- Upright wall along one loading slot of a pallet vehicle. It carries a linear rail, a gear rack and the edge of the load deck.
- Datum: vehicle centre at floor level; x along the slot, z up. The slot face is y = -420.
- Floor plate top: z = 30. Deck underside: z = 316. Free length: x = -694 to 698.
- A 4 mm deck flange passes over it from x = -694 to -655.
- Rail seat bar on the slot face: 22 M6 threads, tapped right through, z = 252, pitch 60, centred on x = 24.
- Rack, on a second seat bar: ten M6 screws from behind, z = 302, pitch 125, centred on x = 10.
- Two M12 × 1 sensors: z = 190, x = -585 and 625.
- Two upright 51 × 25 cable grommets: x = -675, z = 185 and 250.
- Two buffer lugs, 12 thick and 50 high, welded to the slot face: z = 190, x = -612.6 and 652.6. Each buffer pushes 20 off that face.
- Loads: 3.2 kN along the rack, about 3.3 kN from the deck, 7.7 kN along x on a buffer lug when the carriage hits it at full speed, 8.4 kN on one of the rail's blocks when a fork snags.
- 40 a year.

Nearly everything here is a hole pattern in a flat face, so the wall is one laser-cut S355 plate, welded in. It is 4 mm thick, which gives the M12 × 1 sensors four turns of thread. The seat bars welded along it add stiffness where rail and rack pull.

The plate is 1,392 long and 286 high. Its top is notched by 4 at one end, so the deck flange lies flush, and the corner is cut off to clear that flange's bend.

The rail holes are 8 mm, not 6, because the bar's threads are tapped after welding and the tap must run out through the wall. The rack holes are 6.6, plain clearance for M6. The sensor threads are also cut after welding, so that heat doesn't spoil them.

The part in CadQuery (millimetres):

```python
"""Rail wall. x and z are the vehicle's; y = 0 is the middle of the plate, and y = 2 its slot face."""

import cadquery as cq

SKIN_T = 2
PLATE_T = 4
BASE_T = 5
PLATE_BEND = 5
CLEAR = {3: 3.4, 4: 4.5, 5: 5.5, 6: 6.6, 8: 9, 10: 11, 12: 13}
GROMMET_SLOT = (51, 25)
HALF = 700
DECK_Z = 320
CLEARANCE = 25
INNER, FLOOR_Z, TOP_Z = HALF - SKIN_T, CLEARANCE + BASE_T, DECK_Z - PLATE_T
SLOT_END = -655
END_IN = INNER - PLATE_T
DUCT_X, DUCT_Z = -675, (185, 250)  # cable grommets
REACH = (-585, 615)
RAIL_Z = 252
RAIL_X = 24
RAIL_HOLES = [RAIL_X + 60 * (k - 10.5) for k in range(22)]
BLOCK_X = (-30.5, 50.5)
RACK_Z = 302
PINION_X = sum(BLOCK_X) / 2
RACK_HOLES = [PINION_X + 125 * (k - 4.5) for k in range(10)]
DOG_X = 5
DOG_Z = 190
DOG = (20, 28, 60)
SWITCH_LEAD = 5


def slot_wall():
    """Notched under the deck flange, and pierced for the cable grommets."""
    under, cut = TOP_Z - PLATE_T, PLATE_BEND + 1
    return (
        cq.Workplane("XZ")
        .polyline([
            (-END_IN, FLOOR_Z),
            (INNER, FLOOR_Z),
            (INNER, TOP_Z),
            (SLOT_END + 1, TOP_Z),
            (SLOT_END + 1, under),
            (cut - END_IN, under),
            (-END_IN, under - cut),
        ])
        .close()
        .pushPoints([(DUCT_X, z) for z in DUCT_Z])
        .slot2D(*GROMMET_SLOT, angle=90)
    )


def switch_x(end):
    return REACH[end > 0] + DOG_X + end * (DOG[0] / 2 - SWITCH_LEAD)


result = (
    slot_wall()
    .pushPoints([(x, RAIL_Z) for x in RAIL_HOLES])
    .circle(8 / 2)  # room for the tap
    .pushPoints([(x, RACK_Z) for x in RACK_HOLES])
    .circle(CLEAR[6] / 2)
    .pushPoints([(switch_x(end), DOG_Z) for end in (-1, 1)])
    .circle(12 / 2)  # M12 x 1
    .extrude(PLATE_T / 2, both=True)
)
```
